Each wheel of a rail cart has a removable bearing holder on the inboard side, so that axle and bearing can be pulled out that way. It fits a 170 mm bore in a 20 mm wall that has six M10 threads on a 198 circle. From the wall's inboard face, the sealed bearing (125 outside, 38 wide) lies from 0 to 38 toward the wheel and carries 20 kN. A shim of 1 to 3 mm, nominally 2, goes against that face to set the axle's end float. A 90 x 10 cover or shaft seal closes the inboard side against dust. Yearly need: 80.

I make it a flanged ring, turned from S355, with the spigot and the bearing seat cut in one chucking so that they are concentric. The spigot is 169.85 in diameter, which slides into the bore by hand. It is 40 long: 38 for the bearing and 2 for the nominal shim.

The wall between seat and spigot is 22 mm. Behind the bearing, a 112 mm relief leaves a shoulder 6.5 high for the outer ring and keeps clear of the seal. The 90 mm bore beyond it takes either the cover or the shaft seal, so one housing serves driven and idle axles.

The flange is 230 x 20 with six 11 mm holes drilled in a jig. That leaves 10 mm of metal outside each hole.

The model, in build123d:

```python
"""Inner housing."""

from build123d import *

lead_in = 1
bearing = (70, 125, 38)
cap_d = 230
housing_d = 170
inner_flange_t = 20
cover_d = 90
bearing_relief = 112
relief_depth = 4
housing_bolt, housing_bolts, housing_pcd, housing_play = (10, 35), 6, 198, 0.15
shim_t = 2
inner_spigot = bearing[2] + shim_t
CLEAR = {5: 5.5, 6: 6.6, 8: 9, 10: 11, 12: 13.5, 16: 17.5}
UP = (Align.CENTER, Align.CENTER, Align.MIN)


def end_edges(part):
    levels = part.edges().group_by(Axis.Z)
    return levels[0] + levels[-1]


def housing(spigot_d, spigot_length, flange_thickness):
    """A bearing housing: the bearing goes in at Z = 0, and the flange is at the far end."""
    with BuildPart() as ring:
        Cylinder(spigot_d / 2, spigot_length, align=UP)
        with Locations((0, 0, spigot_length)):
            Cylinder(cap_d / 2, flange_thickness, align=UP)
        Hole(bearing[1] / 2, bearing[2])
        Hole(bearing_relief / 2, bearing[2] + relief_depth)
        Hole(cover_d / 2)
        chamfer(end_edges(ring), lead_in)
    return ring.part


with BuildPart() as ring:
    add(housing(housing_d - housing_play, inner_spigot, inner_flange_t))
    with PolarLocations(housing_pcd / 2, housing_bolts):
        Hole(CLEAR[housing_bolt[0]] / 2)

result = ring.part
```
